A miniature air cylinder needs a pressure tube that also ties its two end caps together.

- The caps' seat faces are 82 mm apart. From each, a 15.97 mm spigot reaches 7 mm inward.
- Each spigot has a groove: 14.37 mm across at the seat, 15.27 mm at 2.1 mm and 15.97 mm at 2.5 mm from it.
- A piston with a 15.8 mm guide ring slides inside at up to 800 mm/s on grease. The bore is 16 mm.
- A piston seal 16.7 mm across when free, and O-rings standing 16.5 mm across on the spigots, must enter without being cut.
- It carries 1.5 MPa proof pressure and 740 N of axial pull.
- Condensation must not rust it, at -20 to 70 °C.
- The cylinder is never reopened. Outside room is a 28 mm circle.

Drawn stainless steel 304 tube needs no coating in the bore and is ductile enough to roll at its ends. It is sawn, faced to 82 mm, honed to 16 mm and polished.

The wall is 0.6 mm. Proof pressure gives 1.5 x 16 / 1.2 = 20 MPa of hoop stress, and 740 N over the tube's 31 mm² gives 24 MPa along it. The wall is too thin for a useful screw thread, so each end is rolled into its cap's groove once everything is inside. The band is 2.5 mm long and sinks 0.8 mm at the end.

Before rolling, each mouth has a 20 degree lead-in opening to 16.8 mm, wider than both seals. This leaves a lip only 0.2 mm thick at the very end. The pull is taken further in, at the steep step, where the wall is full.

The model, in build123d:

```python
"""Barrel."""

import math
from build123d import *

BORE = 16
BARREL_D, BARREL_L = 17.2, 82
BAND_L, BAND_SINK = 2.5, 0.8  # rolled band, and how far it sinks at the tube's end
STEP_L, STEP_SINK = 0.4, 0.35  # the roller's edge, where the band begins
BARREL_MOUTH = 16.8  # lead-in, held within 0.05 before rolling: wider than the piston seal and the O-rings
LEAD_ANGLE = 20  # of the lead-ins in barrel and caps


def tan(degrees):
    return math.tan(math.radians(degrees))


def half_section(outline):
    """The sketch of a round piece, from the (radius, z) corners of its half section."""
    with BuildSketch(Plane.XZ) as section:
        with BuildLine():
            Polyline(*outline, close=True)
        make_face()
    return section.sketch


def band_outline(radius):
    """A face of the rolled band that is at this radius before rolling; z runs from the barrel's end."""
    return [(radius - BAND_SINK, 0), (radius - STEP_SINK, BAND_L - STEP_L), (radius, BAND_L)]


def both_ends(outline):
    """An outline at the barrel's near end, and its mirror image at the far one."""
    return [*outline, *((r, BARREL_L - z) for r, z in reversed(outline))]


def barrel_lead_in():
    """The barrel's mouth before it is rolled."""
    return [(BARREL_MOUTH / 2, 0), (BORE / 2, (BARREL_MOUTH - BORE) / 2 / tan(LEAD_ANGLE))]


_, *band = band_outline(BORE / 2)
slope = (BAND_SINK - STEP_SINK) / (BAND_L - STEP_L)
lead_in = [(r - BAND_SINK + slope * z, z) for r, z in barrel_lead_in()]
with BuildPart() as barrel:
    revolve(half_section([*both_ends(band_outline(BARREL_D / 2)), *reversed(both_ends([*lead_in, *band]))]), Axis.Z)

result = barrel.part
```
